Background: a ten-pole servo motor has its magnets on the surface of the rotor. The core carries them and closes their magnetic path.
- Ten arc magnets, 54 mm long, 32° wide and 4 mm thick, with an inner radius of 30.5 mm, are bonded round it.
- The shaft's seat is 32.04 mm across and 55 mm long, with a 38 mm shoulder at its rear end.
- Peak torque 28.5 N m, either way; 2,000 rpm.
- The magnets may reach 134 °C.
- The stator stack is 55 mm long.
- 2,000 are needed each year.

The field in a surface-magnet core is nearly steady, so solid steel will do and no stack of sheets is needed. The core is a plain C45 ring turned from thick tube, 61 mm outside to suit the magnets and 55 mm long like the stator.

Half a magnet's width is about 8.5 mm, and the wall is 14.5 mm, so the flux turns from pole to pole at a lower density than in the magnets.

The bore is ground to 32 mm, which makes the press fit 0.04 mm tight. That gives about 95 MPa of pressure. At a friction of 0.1 it holds some 800 N m, far above the peak, so there is no keyway. Bevels of 0.6 mm at the ends help the core onto the shaft.

The part in CadQuery (millimetres):

```python
"""Rotor core."""

import cadquery as cq

STACK_L = 55
CORE_D = 61
CORE_BORE = 32
EDGE = 0.6

result = (
    cq.Workplane("XY")
    .circle(CORE_D / 2)
    .circle(CORE_BORE / 2)
    .extrude(STACK_L)
    .faces("<Z or >Z")
    .edges()
    .chamfer(EDGE)
)
```
